Fixed shell of a direct-drive joint in a camera gimbal; one design serves pan and tilt, 200 a year.

- Datum: the shaft's output face, z into the joint, mm.
- Two bearings 17 x 26 x 5, from z 5.2 and z 11, with a 23 N wave washer between their outer rings.
- A 0.8 retainer at z 16.2, then a stator 38 x 8 from z 17. Air gap to the rotor: 0.5. A 3 mm lead leaves at 270°.
- Encoder ring 33 across, z 26 to 28. Its board, 46 across, sits at z 30.5 with M2 screws on a 42 circle at 60° and 240°.
- The shaft's flange, 30 across, ends at z 4.
- Carrier: 31.3 bore, seat at z 14, 2.9 mm screws on a 53 circle at 90°, 210°, 330°.
- Tilt only: a 5 mm arm bears at z 18 round a 46.4 clearance; M3 screws on the same circle at -8°, 30°, 68°.
- Load: 24 N on landing.

The rotor runs only 0.5 mm from the stator, so bearings and stator must share one axis. The housing is therefore turned from 6061-T6, with the 26.02 mm bearing seat and the 38.04 mm stator seat bored in one chucking.

A lip with a 24 mm bore stops the first bearing at z 5.2. It starts at z 4.4, just clear of the turning flange. The step at z 16.2 carries the retainer.

Outside, a 31 mm nose centres the part in its carrier. The flange, 60 mm wide and 4 mm thick, has three clearance holes for the carrier's screws and three M3 threads for the tilt arm, so the same part fits both axes. Behind it the cup is 46 mm wide, which fits the arm's clearance and leaves a 4 mm wall for the encoder board's M2 threads.

The stator's lead leaves through a 5 mm slot, milled from z 21.5 to the open end. It passes outside the encoder ring and can be laid in from above.

The model, in CadQuery:

```python
"""Joint housing."""

import math
import cadquery as cq

CHEEK_SCREWS = (22, 60, 98)
BEARING_D = 26
BEARING_Z = 5.2
STATOR_D = 38
STATOR_Z = 17
RETAINER_T = 0.8
ENCODER_DEPTHS = (5.5, 7)
LEAD_SLOT = 5
LEAD_SLOT_Z = 21.5
STATOR_SEAT_D = STATOR_D + 0.04
BEARING_SEAT_D = BEARING_D + 0.02
HOUSING_NOSE_D, HOUSING_START, HOUSING_SEAT, HOUSING_FLANGE_D, HOUSING_FLANGE_T, HOUSING_PCD = 31, 4.4, 14, 60, 4, 53
HOUSING_D, HOUSING_END, HOUSING_LIP_D, HOUSING_STEP, ENCODER_PCD = 46, 30.5, 24, STATOR_Z - RETAINER_T, 42


def polar(radius, angle):
    return radius * math.cos(math.radians(angle)), radius * math.sin(math.radians(angle))


def circle_points(diameter, count, start=0):
    return [polar(diameter / 2, start + 360 * k / count) for k in range(count)]


def turned(profile):
    """A solid of revolution from (radius, position along the axis) points."""
    return cq.Workplane("XZ").polyline(profile).close().revolve(360, (0, 0, 0), (0, 1, 0))


def tapped_holes(diameter, pitch, thread, drilled):
    """A blind tapped hole, from z = 0 downward, with the drill's point."""
    core = (diameter - pitch) / 2
    return turned([(0, 0), (diameter / 2, 0), (diameter / 2, -thread), (core, -thread), (core, -drilled), (0, -drilled - 0.6 * core)])


HOUSING_HOLES = circle_points(HOUSING_PCD, 3, 90)
ENCODER_HOLES = circle_points(ENCODER_PCD, 2, 60)
FLANGE_THREADS = [polar(HOUSING_PCD / 2, 90 - angle) for angle in CHEEK_SCREWS]

flange, seat, stator = HOUSING_SEAT + HOUSING_FLANGE_T, BEARING_SEAT_D / 2, STATOR_SEAT_D / 2
housing = turned([
    (HOUSING_LIP_D / 2, HOUSING_START), (HOUSING_NOSE_D / 2 - 0.5, HOUSING_START), (HOUSING_NOSE_D / 2, HOUSING_START + 0.5), (HOUSING_NOSE_D / 2, HOUSING_SEAT),
    (HOUSING_FLANGE_D / 2, HOUSING_SEAT), (HOUSING_FLANGE_D / 2, flange), (HOUSING_D / 2, flange), (HOUSING_D / 2, HOUSING_END), (stator + 0.4, HOUSING_END), (stator, HOUSING_END - 0.4),
    (stator, HOUSING_STEP), (seat + 0.4, HOUSING_STEP), (seat, HOUSING_STEP - 0.4), (seat, BEARING_Z), (HOUSING_LIP_D / 2, BEARING_Z),
])

flange_plane = cq.Workplane("XY", origin=(0, 0, HOUSING_SEAT))
housing = housing.cut(flange_plane.pushPoints(HOUSING_HOLES).circle(1.7).extrude(HOUSING_FLANGE_T))
for x, y in ENCODER_HOLES:
    housing = housing.cut(tapped_holes(2, 0.4, *ENCODER_DEPTHS).translate((x, y, HOUSING_END)))
housing = housing.cut(flange_plane.pushPoints(FLANGE_THREADS).circle(1.5).extrude(HOUSING_FLANGE_T))  # for the tilt arm
housing = housing.cut(  # the stator's leads leave here, outside the encoder ring
    cq.Workplane("XY", origin=(0, -HOUSING_D / 2, LEAD_SLOT_Z))
    .box(LEAD_SLOT, 12, HOUSING_END - LEAD_SLOT_Z, centered=(True, True, False))
)

result = housing
```
